Needed: the stiff core of a padded shin support on a standing lift. Foam and a cloth cover go round it, and the pad cradles one leg.

- Datum: the pad's flat back, at its centre line and at mid-height of the mounting plate behind it. The plate is 64 mm wide and 150 mm high.
- Four M4 screws come through the plate from behind: two 67 mm below the datum, 22 mm either side; one 10 mm below and one 44 mm above, both on the centre line. Their far ends can't be reached once the foam is on.
- The pad reaches from 112 mm below to 95 mm above. It is 32 mm thick, cloth of 1 mm included. Its top falls 10° toward the leg from that height at the back, and its top and bottom edges are then rounded to 14 mm.
- Its back corners are 116 mm apart, rounded to 30 mm. From there two wings run forward, each leaning out 18°, 86 mm long, with fully rounded ends.
- The shin pushes back with 400 N. No metal edge may be felt.
- Damp from cleaning can get in.
- 800 a year.

The shell follows the pad's outside, just under the cloth, which leaves about 28 mm of foam between steel and shin. Its flat back is some 72 mm wide and lies over the mounting plate, so the 400 N passes straight through to the plate and the sheet hardly bends. The wings only have to hold the foam in shape, and 1.5 mm sheet does that.

Each wing is rolled through 72°, parallel to the pad's corner. It stops 21 mm before the pad's end, clear of the rounded tip where a knee could find the edge. The shell is 150 mm high, the plate's height, and ends 37 mm above the pad's bottom. At the top, the wings are lower in front: at their ends the pad's rounding starts 69 mm above the datum, and a corner left at 75 mm would come about 0.3 mm out through the cover, where it could be felt and could cut. So each wing's top edge falls in a straight line from 75 mm above the datum at the bend to 67 mm at the wing's end, and stays more than 1 mm below the rounding all the way. The foam's recess for the shell has to follow the same line, or a gap up to 8 mm high is left under the cloth, above the steel edge; I ask the foam's designer for that.

The four holes are 5.4 mm, for M4 clinch nuts that are pressed in before the foam is fitted.

The shell sits unseen in foam that may get damp, so I use galvanised DX51D and need no paint. The blank is laser-cut, and the piece is symmetrical, so left and right are the same.

The part in FreeCAD (millimetres):

```python
"""Knee shell."""

import FreeCAD as App
import Part
from FreeCAD import Vector
from math import cos, radians, sin, tan

CLINCH = {3: (4.2, 6.3, 1.5), 4: (5.4, 7.9, 2), 5: (6.4, 8.7, 2)}  # clinch nuts: hole, body, height
CLOTH = 1
PAD_SCREWS = [(-22, -67), (22, -67), (0, -10), (0, 44)]
PAD_T = 32
PAD_CORNER, PAD_R, WING_ANGLE, WING = 58, 30, 72, 86  # half the distance between the back corners, their radius, each wing's turn and its length
SHELL_T, SHELL_H = 1.5, 150
WING_DROP = 8  # of each wing's top edge, from the bend to the end, to stay below the pad's rounding


def polar(length, angle, start=(0, 0)):
    return start[0] + length * cos(radians(angle)), start[1] + length * sin(radians(angle))


def turned(point, angle, start=(0, 0)):
    return polar(point[1], angle + 90, polar(point[0], angle, start))


def both_sides(half):
    """Points on the -y side, followed by their mirror images."""
    return [*half, *[(x, -y) for x, y in half[::-1]]]


def on_wing(along, out=0, side=-1):
    """A point of the knee pad's plan, measured along a wing's outer face from the corner, and out from it."""
    x, y = turned((along, out), 90 - WING_ANGLE, (0, PAD_CORNER))
    return x, side * y


BEND_END, SHELL_END = PAD_R * tan(radians(WING_ANGLE / 2)), WING - PAD_T / 2 - 5  # along a wing, from the pad's corner


def shell_line(depth):
    """Points of the bent line at a depth inside the pad's outer face, from the -y wing's end to the other's."""
    flat_end = BEND_END - PAD_CORNER
    return both_sides([
        on_wing(SHELL_END, -depth),
        on_wing(BEND_END, -depth),
        polar(PAD_R - depth, 180 + WING_ANGLE / 2, (PAD_R, flat_end)),
        (depth, flat_end),
    ])


def bent_edges(points):
    """Wing, bend, back, bend and wing through the eight points of a shell line."""
    p = [Vector(x, y, -SHELL_H / 2) for x, y in points]
    return [
        Part.LineSegment(p[0], p[1]).toShape(),
        Part.Arc(p[1], p[2], p[3]).toShape(),
        Part.LineSegment(p[3], p[4]).toShape(),
        Part.Arc(p[4], p[5], p[6]).toShape(),
        Part.LineSegment(p[6], p[7]).toShape(),
    ]


inner = bent_edges(shell_line(CLOTH + SHELL_T))
outer = bent_edges(shell_line(CLOTH)[::-1])
ends = [
    Part.makeLine(inner[-1].Vertexes[-1].Point, outer[0].Vertexes[0].Point),
    Part.makeLine(outer[-1].Vertexes[-1].Point, inner[0].Vertexes[0].Point),
]
section = Part.Face(Part.Wire([*inner, ends[0], *outer, ends[1]]))
shell = section.extrude(Vector(0, 0, SHELL_H))

cuts = []
for side in (-1, 1):  # the wings' sloping top edges, cut square to the sheet and on past its end
    top, past = SHELL_H / 2, 2 * (SHELL_END - BEND_END)
    corners = [(0, top), (past, top - 2 * WING_DROP), (past, 2 * top)]
    points = [Vector(*on_wing(BEND_END + along, -PAD_T, side), z) for along, z in corners]
    across = Vector(*on_wing(0, PAD_T, side), 0) - Vector(*on_wing(0, -PAD_T, side), 0)
    cuts.append(Part.Face(Part.makePolygon([*points, points[0]])).extrude(across))
for y, z in PAD_SCREWS:
    cuts.append(Part.makeCylinder(CLINCH[4][0] / 2, PAD_T, Vector(0, y, z), Vector(1, 0, 0)))

result = shell.cut(cuts).removeSplitter()
Part.show(result)
```
